The left arm of a toy robot hangs inside a two-part shoulder cover. You design the front half, which is both styling and structure: 100,000 a year.

Datum: floor under the wheel axle, −y forward, +x the robot's left, mm. The halves meet at y 56.
- Arm: turns 18° outward about (x 67, z 198). Its ball has a radius of 14.5 about z 195 and a flat front face at y 44.5. A stop lug on the ball, x 64.2 to 69.8 and y 49.5 to 62.5, rises to z 221 and swings inward as the arm turns out.
- Friction ring: 13 outside, 8.2 inside, 2 thick, to be squeezed by 0.45 on that face.
- Rear half: its pivot tube ends at y 42.95, its other screw well, at (68, 238), at y 44. Both take a 5.5 spigot 0.8 deep; screws come from behind.
- Torso: a socket z 196.9 to 212.1, inward to x 37.9, forward to y 40.85. A 5.5 screw post stands in it at (44.7, 204), ending at y 54. The torso's side stands at x 52.6, and the blocks beside its neck rise to z 224.

A child pushes the fist, 67 mm below the pivot, fore or aft with 10 N. Drops from 850 mm.

The push acts 74 mm below the middle of the torso's socket. It twists the cover with 0.74 N m, and only that socket can take it. A flat tongue, 2 mm thick, lies on the screw post. Two flanges of 2.2 mm run along its upper and lower edges and reach 15 mm forward. With the rear half's they can bear over 30 mm, so the couple is at least 0.74 / 0.03 = 25 N. Between them the screw post stays free.

The shell is ABS, moulded with 1.8 mm walls, 2.7 mm under the raised upper panel, and drawn forward. Tongue, bosses and ribs all lie along that pull, so the styled outside needs no second piece.

The lower plate is hollowed from behind, with the floor at y 31.8, which leaves 1.8 mm. Above z 216 the hollow runs on inward of x 55.8, into the plate's upper corner. Left solid, the ABS there would be 4.8 mm deep and would sink on the styled face.

Six short ribs round the pivot's boss end at y 42.95. That leaves 1.55 mm for the ring, which is the squeeze asked for. The boss itself goes 0.8 mm further, into the rear tube. A web ties it to the inner wall, and a bent rib backs the tongue, so the load does not pass through the thin skin alone.

Two of the six ribs reach past the lower plate's edge. If they ran on to y 31.3 there, the inward one would break out of the front face by 1.2 mm near (61, 198), and the one below it would jut up to 0.8 mm past the plate's edge. So outside the plate both end at y 33.4. For the inward one that is the middle of the wall, 0.9 mm under the front face, where the web ends too. The lower one passes the plate's edge near z 193, under the shell's lower edge, where there is no wall to end in. It still stands 0.4 mm past the plate's edge, but 3.4 mm behind its face: the ring needs the rib's full length.

CAD program (CadQuery, mm):

```python
"""Armour front left."""

import math
import cadquery as cq

WALL = 1.8
DRAFT, PIN_DRAFT = 1.2, 0.6
SCREW = dict(pilot=2.05, clear=2.9, boss=5.5)
SPIGOT = 0.8  # each boss enters its well by this
SEAM_Y = 56
TONGUE_SCREW, TONGUE_Z, TONGUE_X, TONGUE_T = (44.7, 204), (197, 212), 38, 2
FLANGE_X, FLANGE_DEEP, FLANGE_T = 47, 15, 2.2  # the tongue's flanges, which take the arm's twist
ARMOUR_X, ARMOUR_LOW_Z = 53, 195.5
HOOD_SECTIONS = [
    (0, [(ARMOUR_X, 261.8), (68, 258.6), (81, 250.6), (89.5, 241), (93, 233), (97, 210)]),
    (17, [(ARMOUR_X + 0.4, 259), (68, 255.6), (80.5, 247.5), (88.6, 238), (92, 230.5), (96.2, 209.5)]),
    (23.5, [(ARMOUR_X + 0.55, 251.6), (66.7, 247.6), (78, 238.6), (85, 229.5), (88.6, 223), (93.6, 208)]),
]
HOOD_VENTS = [(94.9, 216), (93.6, 223)]
HOOD_CREASE_Z, PLATE_GROOVE = 232, [(73.6, 209.6), (82.9, 199.3), (85.2, 188.3), (71.5, 175.4)]
SKIRT_NOTCH = [(-2, 211), (11, 209.5), (18, 203), (20.5, 190), (-2, 190)]
UPPER_PANEL = [(54.2, 250.6), (61, 249), (67, 246.5), (72.5, 242.6), (77.5, 237.8), (83, 231), (88, 222), (92.8, 208), (94.3, 196.4), (91.5, 196.4), (75, 214), (72, 223), (54.2, 233.4)]
LOWER_PLATE = [(47.2, 229), (51, 233.2), (70.8, 221.8), (73.8, 213), (86, 199.5), (88.6, 178.5), (86.5, 176.5), (74, 173), (72, 174)]
PLATE_Y = 30
SHOULDER_BLOCK = [(43.4, 230), (47, 225.5), (62, 225.5), (62, 252), (49, 251), (43.4, 240)]
ARMOUR_SCREW, ARMOUR_JOINT = (68, 238), 12
ARM_X, PIVOT_Z, PIVOT_HALF = 67, 198, 11.5  # the pivot
TONGUE_BRACE = [(54, 198.5), (56.7, 204.3), (58.1, 207.4), (58.1, 212.6), (ARMOUR_X, 212.6)]  # round the arm's ball
FRICTION_RING = (13, 8.2, 2, 0.45)  # diameter, bore, thickness, squeeze


def tan(angle):
    return math.tan(math.radians(angle))


PIVOT_JOINT = PIVOT_HALF + FRICTION_RING[2] - FRICTION_RING[3]


def at(height):
    """The y of a height over the parting plane."""
    return SEAM_Y - height


def square(u0, u1, v0, v1):
    return [(u0, v0), (u1, v0), (u1, v1), (u0, v1)]


def normals(outline):
    """The outward normal of the edge that leaves each corner."""
    edges = list(zip(outline, [*outline[1:], outline[0]]))
    way = math.copysign(1, sum(a[0] * b[1] - a[1] * b[0] for a, b in edges))
    return [(way * (b[1] - a[1]) / math.dist(a, b), way * (a[0] - b[0]) / math.dist(a, b)) for a, b in edges]


def grown(outline, by):
    out = normals(outline)
    mitres = [(a[0] + b[0], a[1] + b[1], 1 + a[0] * b[0] + a[1] * b[1]) for a, b in zip([out[-1], *out], out)]
    return [(u + by * du / k, v + by * dv / k) for (u, v), (du, dv, k) in zip(outline, mitres)]


def band(path, wide):
    """The outline of a groove or bar along a path."""
    out = normals([*path, (path[0][0] + 1e3, path[0][1])])[:-2]
    ways = [(a[0] + b[0], a[1] + b[1], 1 + a[0] * b[0] + a[1] * b[1]) for a, b in zip([out[0], *out], [*out, out[-1]])]
    sides = [[(u + s * du / k, v + s * dv / k) for (u, v), (du, dv, k) in zip(path, ways)] for s in (wide / 2, -wide / 2)]
    return sides[0] + sides[1][::-1]


def pad(outline, start, end, draft=DRAFT):
    """An outline extruded between two heights; it narrows by the draft, or widens if that is negative."""
    near = [cq.Vector(x, at(start), z) for x, z in outline]
    far = [cq.Vector(x, at(end), z) for x, z in grown(outline, -(end - start) * tan(draft))]
    rings = [near, far, *([near[k - 1], near[k], far[k], far[k - 1]] for k in range(len(near)))]
    faces = [cq.Face.makeFromWires(cq.Wire.makePolygon(ring, close=True)) for ring in rings]
    return cq.Workplane(obj=cq.Solid.makeSolid(cq.Shell.makeShell(faces)))


def post(centre, d, start, end, draft):
    """A round boss or hole between two heights, d across at its start."""
    long = end - start
    base = cq.Vector(centre[0], at(start), centre[1])
    return cq.Workplane(obj=cq.Solid.makeCone(d / 2, d / 2 - long * tan(draft), long, base, cq.Vector(0, -1, 0)))


def block(outline, wall, high):
    """A body drafted from the parting plane. With wall: the room inside it."""
    low = -1 if wall else 0
    inset = wall / math.cos(math.radians(DRAFT)) + low * tan(DRAFT)
    return pad(grown(outline, -inset), low, high)


def hood(wall):
    sections = []
    for k, (high, points) in enumerate(HOOD_SECTIONS):
        low = ARMOUR_LOW_Z - 1 - 3 * wall
        outline = grown([(points[0][0], low), *points, (points[-1][0] + 1.2 - 0.1 * k, low)], -wall)
        y = at(high + (-bool(wall), -0.3 * wall, -wall)[k])
        corners = [cq.Vector(x, y, z) for x, z in outline]
        lines = [cq.Edge.makeLine(corners[n], corners[(n + 1) % 8]) for n in (5, 6, 7, 0)]
        sections.append(cq.Wire.assembleEdges([cq.Edge.makeSpline(corners[1:6]), *lines]))
    solid = cq.Workplane(obj=cq.Solid.makeLoft(sections, True))
    if wall:
        return solid
    below = [
        (at(-1), ARMOUR_LOW_Z - tan(DRAFT)),
        (at(30), ARMOUR_LOW_Z + 30 * tan(DRAFT)),
        (at(30), ARMOUR_LOW_Z - 5),
        (at(-1), ARMOUR_LOW_Z - 5),
    ]
    return solid.cut(cq.Workplane("YZ").polyline(below).close().extrude(120))


def armour_body(wall):
    side = [(at(-9), 210), (at(20), 210), (at(20), 243), (at(6), 254), (at(-9), 254)]
    shoulder = block(SHOULDER_BLOCK, wall, 21).intersect(
        cq.Workplane("YZ").polyline(grown(side, -wall)).close().extrude(100)
    )
    gusset = block([(46.2, 229), (53.2, 213.4), (62, 213.4), (62, 228), (50.9, 234.3)], wall, 23 - wall)
    return hood(wall).union(shoulder).union(gusset)


skin, room, within = (armour_body(wall) for wall in (0, WALL, WALL / 2))
plate = SEAM_Y - PLATE_Y
face, back, pivot = HOOD_SECTIONS[-1][0], plate - WALL, (ARM_X, PIVOT_Z)

# the outside, with its panels, vents and grooves
shell = skin.union(pad(UPPER_PANEL, face - 1, face + 0.9, 6)).union(pad(LOWER_PLATE, face - 1, plate, 8))
for x, z in HOOD_VENTS:
    shell = shell.cut(pad([(x, z), (100, z), (100, z + 2), (x - 0.4, z + 2)], 7, face - 2, -0.6))
shell = shell.cut(pad(band(PLATE_GROOVE, 0.8), plate - 0.5, plate + 1, -6))
crease = pad(square(85, 100, HOOD_CREASE_Z - 0.4, HOOD_CREASE_Z + 0.4), -1, HOOD_SECTIONS[1][0] + 1.5, -0.6)
shell = shell.cut(crease.cut(hood(0.45)))

# the inside
shell = shell.cut(room)
inner = ARMOUR_X + 2.8
reach = [(inner, 170), (100, 170), (100, 240), (40, 240), (40, 216), (inner, 216)]  # past the inner wall only where the gusset is open behind
shell = shell.cut(pad(grown(LOWER_PLATE, -WALL), face - WALL - 1, back, 8).intersect(pad(reach, face - 3, face + 3)))
skirt_notch = (
    cq.Workplane("YZ", origin=(84, 0, 0))
    .polyline([(at(h), z) for h, z in SKIRT_NOTCH])
    .close()
    .extrude(16)
)
shell = shell.cut(skirt_notch)

# the tongue
shell = shell.union(pad(square(TONGUE_X, ARMOUR_X + 1.5, *TONGUE_Z), 0, TONGUE_T))
for z in (TONGUE_Z[0], TONGUE_Z[1] - FLANGE_T):
    shell = shell.union(pad(square(FLANGE_X, ARMOUR_X + 1.4, z, z + FLANGE_T), 0, FLANGE_DEEP, PIN_DRAFT))
shell = shell.cut(
    cq.Workplane("XZ", origin=(TONGUE_SCREW[0], at(-1), TONGUE_SCREW[1])).circle(SCREW["clear"] / 2).extrude(4)
)

hollow = within.union(pad(grown(LOWER_PLATE, -WALL / 2), face - 3, back + 0.4, 0))
tie = pad(square(ARMOUR_X, ARM_X, PIVOT_Z - 0.7, PIVOT_Z + 0.7), PIVOT_JOINT + 0.5, back + 0.5, -PIN_DRAFT)
shell = shell.union(tie.intersect(hollow))  # ties the pivot to the inner wall
brace = pad(band(TONGUE_BRACE, 1.5), 0, back + 0.5, -PIN_DRAFT)
shell = shell.union(brace.intersect(hollow))  # backs the tongue

# the screw's boss
start = ARMOUR_JOINT - SPIGOT
boss = (
    post(ARMOUR_SCREW, SCREW["boss"], start, 60, -PIN_DRAFT)
    .intersect(within)
    .cut(post(ARMOUR_SCREW, SCREW["pilot"], start, start + 40, PIN_DRAFT))
)
shell = shell.union(boss)

# the pivot's boss, whose ribs carry the friction ring
r = FRICTION_RING[0] / 2
ends = hollow.union(
    cq.Workplane("XZ", origin=(ARM_X, at(PIVOT_JOINT - 1), PIVOT_Z))
    .circle(r + 1)
    .extrude(face - WALL / 2 - PIVOT_JOINT + 1)
)  # the ribs are whole under the ring and stay behind the front faces
for k in range(3):
    rib = (
        pad(square(-r, r, -0.55, 0.55), PIVOT_JOINT, back + 0.5, -PIN_DRAFT)
        .rotate((0, 0, 0), (0, 1, 0), 60 * k)
        .translate((ARM_X, 0, PIVOT_Z))
    )
    shell = shell.union(rib.intersect(ends))
shell = shell.union(post(pivot, SCREW["boss"], PIVOT_JOINT - SPIGOT, back + 0.5, -PIN_DRAFT))
shell = shell.cut(post(pivot, SCREW["pilot"], PIVOT_JOINT - SPIGOT, back, PIN_DRAFT))

result = shell
```
